- Job: joins a drone's belly to its inner frame, and gives the removable upper shell a seat. 50 a year.
- Datum: middle plane x = 0, y forward from the tail, z = 0 at the upper shell's rim.
- Both shells are about 1 mm thick; the belly is ABS. Half width at their joint: 93 at y = 89, 159 at 284, 180 at 700, 159 at 1116.
- Frame ledges lie just below the joint, x = ±126 to ±144, y = 279 to 973.
- Below each ledge, at (±131.5, 352), sits one of the M4 cap screws that hold a rear arm's root. It is driven from above through a 7.5 mm hole in the ledge, and must come out again when the root is taken off.
- M4 screws at x = ±135: fuel cell mounts at y = 290, 400, 470, 580; shell feet at 435, 690, 962; wing sockets at 892, 916. One more shell foot at (0, 54).
- Shell feet are 30 long in y and reach outward to the shell. Wing sockets begin at y = 842.
- A 38 mm satellite receiver sits at (0, 100).
- Cooling air rises outboard of the ledges, y = 450 to 850: at least 8,000 mm².
- Arm roots cross the joint ahead of y = 1122.
- Each cell mount carries 9 N.

The piece is a flat ring with many holes, so I cut it by laser from 1.5 mm ABS sheet. ABS can be solvent-cemented to the belly.

Its outside follows the shells' joint. The rim is about 11 mm wide at the tail and ahead of the ledges. Between y = 279 and 973 it widens inward to x = ±128, so that it lies on the ledges. There the screws clamp it against metal, and the mounts' 9 N only presses on it.

Six slots of 96 x 18 mm pass the air. Together they open 6 x 1,658 = 9,950 mm². They start at x = 147, just outboard of the ledges, and leave the foot at y = 690 and the wing socket's base free.

A 38 mm wide thwart carries the receiver, and an ear at the tail takes the last foot's screw. All screw holes are 4.5 mm. The ring stops at y = 1120, short of the arm roots.

A plain inner edge at x = ±128 would cover the whole 7 mm heads of the two rear arm root screws at (±131.5, 352): once the ring is cemented in, those roots couldn't be unscrewed. So each inner edge has a notch there, 10 mm wide in y and from x = ±128 out to ±137, which passes the screw head with over 1 mm to spare all round.

The model, in CadQuery:

```python
"""Seam shelf. Its underside is drawn at z = 0; from the brief's datum it lies at z = -1.5."""

import math
import cadquery as cq

SIDES = (-1, 1)  # left (port), right
M4_CLEAR = 4.5
HULL_SINK = 30  # the sections' centres lie under the seam, which gives its crease and the draft
HULL_ROWS = ((3, 14, 10), (31, 58, 40), (89, 102, 73), (175, 138, 108), (284, 163, 143), (412, 176, 178), (553, 181, 212), (700, 181, 244),
             (847, 178, 268), (988, 171, 280), (1116, 160, 275), (1225, 140, 247), (1311, 110, 195), (1369, 69, 123), (1399, 12, 22))  # y, half width, height
SHELF_T = 1.5
SHELF_IN = 128
SHELF_RIM = 11
SHELF_END = 1120
SHELF_EAR = 24
SHELF_SLOT, SHELF_SLOT_X, SHELF_SLOT_Y = (96, 18), 156, (510, 620, 772)  # air rises through these to the fuel cells
SHELF_NOTCH, SHELF_NOTCH_AT = (14, 10), (130, 352)  # passes the head of a rear arm root's screw; begins inside the edge, so that it opens square
FOOT_Y = (435, 690, 962)
FOOT_END_Y = (54, 1362)
WING_SCREW_Y = (892, 916)
LONGERON_Y = (279, 1172)
LEDGE_END = 973
LEDGE_HOLE_X = 135
CELL_Y = (345, 525)
CELL_LUG_Y = 55
GNSS_D, GNSS_Y = 38, 100

CELL_MOUNTS = [(s * LEDGE_HOLE_X, y + e * CELL_LUG_Y) for y in CELL_Y for s in SIDES for e in SIDES]
WING_SCREWS = [(s * LEDGE_HOLE_X, y) for s in SIDES for y in WING_SCREW_Y]
SHELL_SCREWS = [(s * LEDGE_HOLE_X, y) for y in FOOT_Y for s in SIDES] + [(0, FOOT_END_Y[0])]


def arched(rows, sink=0):
    """Half ellipses lofted along y through rows (y, half width, height)."""
    sections = []
    for y, a, h in rows:
        spots = [cq.Vector(a * math.cos(i * math.pi / 8), y, h * math.sin(i * math.pi / 8) - sink) for i in range(9)]
        tangents = [cq.Vector(0, 0, s * h * math.pi / 8) for s in (1, -1)]
        arch = cq.Edge.makeSpline(spots, tangents=tangents, parameters=list(range(9)), scale=False)
        sections.append(cq.Wire.assembleEdges([arch, cq.Edge.makeLine(spots[-1], spots[0])]))
    return cq.Solid.makeLoft(sections)


def seam_points():
    """The seam from the tail round by the right side."""
    right = arched(HULL_ROWS, HULL_SINK).intersect(cq.Solid.makeBox(250, 1500, 400))
    side = cq.Wire.assembleEdges(cq.Workplane(obj=right).faces("<Z").edges("not %LINE").vals())
    half = sorted((side.positionAt(k / 32 - math.sin(k * math.pi / 16) / 10) for k in range(33)), key=lambda p: p.y)
    return [(p.x, p.y) for p in half] + [(-p.x, p.y) for p in half[-2:0:-1]]


SEAM = seam_points()


def waterline(inset=0):
    """The seam's outline, drawn in by so much."""
    wide, y0, y1 = max(x for x, _ in SEAM), SEAM[0][1], max(y for _, y in SEAM)
    spots = [cq.Vector(x * (1 - inset / wide), y + inset - 2 * inset * (y - y0) / (y1 - y0), 0) for x, y in SEAM]
    return cq.Wire.assembleEdges([cq.Edge.makeSpline(spots, periodic=True, parameters=list(range(len(spots) + 1)))])


# Lies between the shells' rims and ties them to the longerons.
ledge = cq.Sketch().rect(200 - SHELF_IN, LEDGE_END - LONGERON_Y[0]).vertices("<X").fillet(6)
ledge_x, ledge_y = (SHELF_IN + 200) / 2, (LONGERON_Y[0] + LEDGE_END) / 2

opening = (
    cq.Sketch()
    .face(waterline(SHELF_RIM))
    .push([(ledge_x, ledge_y)])
    .face(ledge, mode="s")
    .reset()
    .push([(-ledge_x, ledge_y)])
    .face(ledge, angle=180, mode="s")
    .reset()
    .push([(0, GNSS_Y)])
    .rect(400, GNSS_D, mode="s")  # a thwart for the tail's receiver
    .reset()
)

plan = (
    cq.Sketch()
    .face(waterline())
    .face(opening, mode="s")
    .push([(0, SHELF_END / 2)])
    .rect(400, SHELF_END, mode="i")
    .reset()
    .clean()
)

ear_y0, ear_y1 = FOOT_END_Y[0] - 26, FOOT_END_Y[0] + 9
ear = (
    cq.Workplane("XY")
    .polyline([(SHELF_EAR, ear_y0), (SHELF_EAR / 2, ear_y1), (-SHELF_EAR / 2, ear_y1), (-SHELF_EAR, ear_y0)])
    .close()
    .extrude(SHELF_T)
    .edges("|Z and >Y")
    .fillet(6)
)

notches = (
    cq.Workplane("XY")
    .pushPoints([(s * SHELF_NOTCH_AT[0], SHELF_NOTCH_AT[1]) for s in SIDES])
    .rect(*SHELF_NOTCH)
    .extrude(SHELF_T)
    .edges("|Z")
    .fillet(2)
)

result = (
    cq.Workplane("XY")
    .placeSketch(plan)
    .extrude(SHELF_T)
    .union(ear)
    .pushPoints([(s * SHELF_SLOT_X, y) for s in SIDES for y in SHELF_SLOT_Y])
    .slot2D(*SHELF_SLOT, 90)
    .cutBlind(SHELF_T)
    .cut(notches)
    .pushPoints(CELL_MOUNTS + WING_SCREWS + SHELL_SCREWS)
    .circle(M4_CLEAR / 2)
    .cutBlind(SHELF_T)
)
```
